- Encloses a floor robot's brush roller, leads its dirt and air to the bin and carries the roller's drive. 60,000 a year.
- Datum: robot centre at floor level, x rear, z up.
- Roller: axis x = -65, z = 20, 43 mm over its bristles. At y = -80.5 to -88.5 it runs in a block 21 mm square.
- Drive: flat gear case at y = 82.5 with a 19.6 mm boss on the roller's axis, and two screw ears at x = -65 ± 19.5, z = 58. Its motor, 27.7 mm across, lies at z = 58.4 and reaches in to y = 44.5. Jam torque 0.15 N m.
- Bin: mouth 82 × 18 mm, centred at z = 40.5; 3 mm foam round it on a wall at x = -21.9, leaning 1 degree.
- Chassis: floor top z = 17; a ramp forms the duct's floor up to z = 31; posts with tops at z = 24 at (-34, ±58) and (-70, -102.5).
- Main board above: underside z = 59.5, holes at (-77, ±30).
- Battery wall ahead, at x = -91.

Tunnel, duct and drive seat must line up with one roller, so they are one PC-ABS moulding with 2 mm walls. It is open below, and the chassis ramp closes the duct.

The tunnel's radius is 22 mm, 0.5 mm more than the bristles', so little air slips round the roller. A square room at one end takes the bearing block.

The duct is 84 mm wide inside. Its mouth leans with the bin's wall and squeezes the foam from 3 to about 2.2 mm. A lip above the mouth leads the foam in as the bin drops.

The drive end is one flat face, which a slide in the mould forms together with its bores. A 19.9 mm bore centres the gear case's boss. A 4.2 mm thick bracket rises beside the motor in a fork, open at the top, and takes the two ear screws.

Three ears rest on the chassis posts, and two bosses carry the rear of the main board.

The part in build123d (millimetres):

```python
"""Brush housing."""

from math import radians, tan
from build123d import *

THIN = 2
DRAFT, WALL_DRAFT = 0.6, 1
BOSS_D = 6.5
PILOT_D = 2.3
CLEAR_D = 3.3
SMALL_PILOT_D = 1.75
FLOOR_Z = 17
FINE = 0.6
COARSE = 0.8
ROLLER_X = -65
ROLLER_R = 20
BLOCK_W = 21
TUNNEL_R, TUNNEL_HALF, TUNNEL_END_Y = 22, 80.5, 96
DUCT_HALF, MOUTH_X, MOUTH_Z = 42, -23.9, (31, 50)
TUNNEL_SCREWS, TUNNEL_EAR_Z = [(-34, 58), (-34, -58), (-70, -102.5)], 24
DRIVE_Y = 82.5
ROLLER_TEETH = (12, 52, 20, 28)  # motor pinion and wheel in the fine module, pinion and output gear in the coarse one
DRIVE_PIN_Y = COARSE * (ROLLER_TEETH[2] + ROLLER_TEETH[3]) / 2
DRIVE_MOTOR_Y = DRIVE_PIN_Y + FINE * (ROLLER_TEETH[0] + ROLLER_TEETH[1]) / 2
DRIVE_BOSS_D = 19.6
DRIVE_EARS = [(19.5, 38), (-19.5, 38)]
ROLLER_MOTOR_D = 27.7
BOARD_Z = 59.5
BOARD_SCREWS = [(-122, 35), (-77, 30)]


def mirrored(places):
    """Each place, and its twin on the other side of the robot."""
    return [(p[0], side * p[1], *p[2:]) for p in places for side in (1, -1)]


def rect(x0, x1, y0, y1, r=0):
    with BuildSketch() as s:
        with Locations(((x0 + x1) / 2, (y0 + y1) / 2)):
            Rectangle(abs(x1 - x0), abs(y1 - y0))
        if r:
            fillet(s.vertices(), r)
    return s.sketch


def tile(at, length, width, angle=0, r=0):
    return Location((*at[:2], 0), angle) * rect(-length / 2, length / 2, -width / 2, width / 2, r)


def discs(places, d):
    with BuildSketch() as s:
        with Locations(*places):
            Circle(d / 2)
    return s.sketch


def polygon(points, r=0):
    area = sum(a[0] * b[1] - a[1] * b[0] for a, b in zip(points, [*points[1:], points[0]]))
    with BuildSketch() as s:
        Polygon(*(points if area > 0 else points[::-1]), align=None)
        if r:
            fillet(s.vertices(), r)
    return s.sketch


SIDE_VIEW = Plane((0, 0, 0), (1, 0, 0), (0, -1, 0))  # a sketch in x and z, drawn out along -y


def prism(sketch, start, end, draft=DRAFT, plane=Plane.XY):
    """The sketch drawn out from start to end along the plane's normal; it narrows by the draft as it goes."""
    solids = []
    for face in sketch if isinstance(sketch, list) else sketch.faces():
        solid = Solid.extrude(Pos(0, 0, start) * face, (0, 0, end - start))
        if draft:
            sides = [f for f in solid.faces() if abs(f.normal_at().Z) < 0.5]
            solid = solid.draft(sides, Plane((0, 0, start), z_dir=(0, 0, end - start)), draft)
        solids.append(plane.location * solid)
    return solids


def pad(sketch, start, end, draft=DRAFT, plane=Plane.XY):
    add(prism(sketch, start, end, draft, plane))


def pocket(sketch, start, end, draft=DRAFT, plane=Plane.XY):
    add(prism(sketch, start, end, draft, plane), mode=Mode.SUBTRACT)


def rib(sketch, root, tip, plane=Plane.XY):
    """The sketch is the size at the tip; the rib thickens toward its root."""
    pad(sketch, tip, root, -DRAFT, plane)


def bosses(places, d, root, tip, plane=Plane.XY):
    rib([discs([p], d).face() for p in places], root, tip, plane)


def holes(places, d, mouth, end, draft=0, plane=Plane.XY):
    pocket([discs([p], d).face() for p in places], mouth, end, draft, plane)


def mouth_x(z):
    """The duct's mouth leans as the bin's wall does."""
    return MOUTH_X + (MOUTH_Z[0] - z) * tan(radians(WALL_DRAFT))


def tunnel(grow):
    """The room round the roller, with its duct and its idle end; grown by the wall, it is the housing's outside."""
    r, low = TUNNEL_R + grow, FLOOR_Z - (0 if grow else 1)
    with BuildSketch() as section:
        with BuildLine():
            arc = CenterArc((ROLLER_X, ROLLER_R), r, 1, 178)
            Polyline(arc @ 1, (ROLLER_X - r - 0.07, low), (ROLLER_X + r + 0.07, low), arc @ 0)
        make_face()
    half = TUNNEL_HALF + grow
    barrel = prism(section.sketch, -100, 100, 0, SIDE_VIEW)[0] & prism(rect(-100, 0, -half - 0.2, half + 1 if grow else half + 0.1), low, 50)[0]
    mouth = lambda z: mouth_x(z) + (0 if grow else 1)
    roof = MOUTH_Z[1] + grow
    lip = [(mouth(roof) - 1.4, roof + 2.5), (mouth(roof) - 2.6, roof + 2.5), (mouth(roof) - 2.7, roof)] if grow else []  # it leads the bin's seal in
    side = polygon([(ROLLER_X, low), (mouth(low), low), (mouth(roof), roof), *lip, (MOUTH_X - 8 - grow / 4, roof), (ROLLER_X - 3, ROLLER_R + r - 0.8)])
    duct = prism(side, -60, 60, 0, SIDE_VIEW)[0] & prism(rect(-100, 0, -DUCT_HALF - grow, DUCT_HALF + grow), low, 60)[0]
    wide = BLOCK_W / 2 + 0.3 + grow
    idle = prism(rect(ROLLER_X - wide, ROLLER_X + wide, -TUNNEL_END_Y - grow, -70), low, ROLLER_R + BLOCK_W / 2 + grow)[0]
    return [barrel, duct, idle]


DRIVE_VIEW = Plane((ROLLER_X, DRIVE_Y, ROLLER_R), (-1, 0, 0), (0, 1, 0))

with BuildPart() as p:
    add(tunnel(THIN))
    # Bracket that carries the gear case, screw ears and posts for the main board
    top = ROLLER_R + DRIVE_EARS[0][1] + 3.5
    pad(rect(ROLLER_X - 23.3, ROLLER_X + 23.3, DRIVE_Y - 4.2, DRIVE_Y + 1), ROLLER_R + 2, top)
    rib([tile((ROLLER_X + x, DRIVE_Y - 3.6), 4.6, 3).face() for x, _ in DRIVE_EARS], ROLLER_R + 2, top - 0.5)
    for x, y in TUNNEL_SCREWS:
        reach = rect(x - 10, x + BOSS_D / 2, y - BOSS_D / 2, y + BOSS_D / 2, 1.5) if y > -100 else rect(x - BOSS_D / 2, x + BOSS_D / 2, y - BOSS_D / 2, y + 6.3, 1.5)
        pad(reach, TUNNEL_EAR_Z, TUNNEL_EAR_Z + THIN, 0)
    bosses(mirrored(BOARD_SCREWS[1:]), BOSS_D, ROLLER_R + 12, BOARD_Z)
    add(tunnel(0), mode=Mode.SUBTRACT)
    holes(TUNNEL_SCREWS, CLEAR_D, TUNNEL_EAR_Z - 1, TUNNEL_EAR_Z + 4)
    holes(mirrored(BOARD_SCREWS[1:]), PILOT_D, BOARD_Z, ROLLER_R + TUNNEL_R + 2, DRAFT)
    # Flat end face with its bores
    pocket(rect(-40, 40, -20, 60), 0, 5, 0, DRIVE_VIEW)
    holes([(0, DRIVE_MOTOR_Y)], ROLLER_MOTOR_D + 1, 1, -4.5, 0, DRIVE_VIEW)
    holes(DRIVE_EARS, SMALL_PILOT_D, 1, -5.5, 0, DRIVE_VIEW)
    holes([(0, 0)], DRIVE_BOSS_D + 0.3, 1, -3, 0, DRIVE_VIEW)

result = p.part
```
